Design the lower half of a toy drone's rotor hub. It is pressed on the rotor shaft and, with a cap above, holds two swinging blades.

Heights are above the flange of the shaft's upper bush.
- The shaft is 1.8 mm across, knurled, and ends at 3.2 mm. Pressing fully home must leave 0.25 mm of end float at the flange.
- The blades' eyes, 6.9 mm across and 2.2 mm thick, turn about points 6 mm each side of the axis. They need a 2.4 mm gap, under the cap's face at 7.6 mm.
- The cap has two 2.6 mm pins at those points, reaching down to 4.0 mm with 0.3 mm chamfers at their ends, and a 4.7 mm centre post ending at 6.7 mm.
- A 1.4 mm tapping screw through the cap ends at 3.7 mm.
- At 8,800 rpm each blade pulls outward with about 10 N. The rotor lifts 0.43 N and takes 3.7 mN·m.
- 1.2 million a year.

The shaft's press fit and the screw's thread both stretch the plastic, which then sees 10 N pulls at speed. PA6 is tough enough for that without cracking, and it moulds cheaply in a two-part tool.

The plate is a slot shape, 19.6 x 7.8 mm and 1.2 mm thick, with its top at 5.2 mm to give the blades their gap. Its 2.8 mm holes take the cap's pins with 0.1 mm of play all round, so a pin hangs from the cap alone until it has leaned that far, and only then is held at both ends. Alone, it bends at its root under 10 N x 1.2 mm / 1.73 mm³ = 7 MPa, which is light for a moulded plastic. The hole takes at most half a blade's pull. Its lead-in and the pin's chamfer leave 0.6 mm of the plate's thickness to bear that, so the pressure is 5 N / (2.6 x 0.6 mm) = 3.2 MPa, still little for PA6, and 2.4 mm of plate remains outside it.

The foot's bore is 1.71 mm for the 1.8 mm shaft. Its floor meets the shaft's end and so sets the 0.25 mm float with no gauge. Above the floor a 1.1 mm pilot takes 3 mm of screw thread. The centre post is 4.7 mm across, which clears the blades' eyes by 0.2 mm.

The model, in CadQuery:

```python
"""Hub. The brief's zero height, the top of the upper bush's flange, is at z = 13.9 here."""

import cadquery as cq

DRAFT = 1.0
LEAD_IN = 0.3
PILOT = 1.1
DISH_Z = 13.5
SHAFT_SEAT_D = 1.8
SHAFT_TOP = 17.1
KNURL_GRIP = 0.09
BUSH_FLANGE = (4.3, 0.4)
END_FLOAT = 0.25  # left when the hub is pressed home on the shaft's end, with the shaft's lower end on an anvil; this hub and the gear at that end are nylon and swell into it
HUB_L = 19.6
HUB_W = 7.8
BLADE_PIVOT = 6
HUB_LOW, HUB_FOOT_D, HUB_POST_D = DISH_Z + BUSH_FLANGE[1] + END_FLOAT, 4.6, 4.7
HUB_PLATE = (17.9, 19.1)
HUB_JOINT = 20.6
HUB_PIN_D, BLADE_PLAY = 2.6, 0.2


def level(z):
    return cq.Workplane("XY", origin=(0, 0, z))


def bores(body, places, d, depth=None):
    """Straight seats with a lead-in at the mouth."""
    return body.pushPoints(places).cskHole(d, d + 2 * LEAD_IN, 90, depth)


BLADE_PINS = [(BLADE_PIVOT, 0), (-BLADE_PIVOT, 0)]

hub = level(HUB_PLATE[0]).slot2D(HUB_L, HUB_W).extrude(HUB_PLATE[1] - HUB_PLATE[0])
hub = bores(hub.faces(">Z").workplane(), BLADE_PINS, HUB_PIN_D + BLADE_PLAY)

foot = level(HUB_LOW).circle(HUB_FOOT_D / 2).extrude(HUB_PLATE[0] - HUB_LOW, taper=-DRAFT)
post = level(HUB_PLATE[1]).circle(HUB_POST_D / 2).extrude(HUB_JOINT - HUB_PLATE[1])
hub = hub.union(foot).union(post)

# Seat for the shaft, whose floor is the stop, and pilot for the screw
hub = bores(hub.faces("<Z").workplane(), [(0, 0)], SHAFT_SEAT_D - KNURL_GRIP, SHAFT_TOP - HUB_LOW)
hub = hub.faces(">Z").workplane().hole(PILOT)

result = hub
```
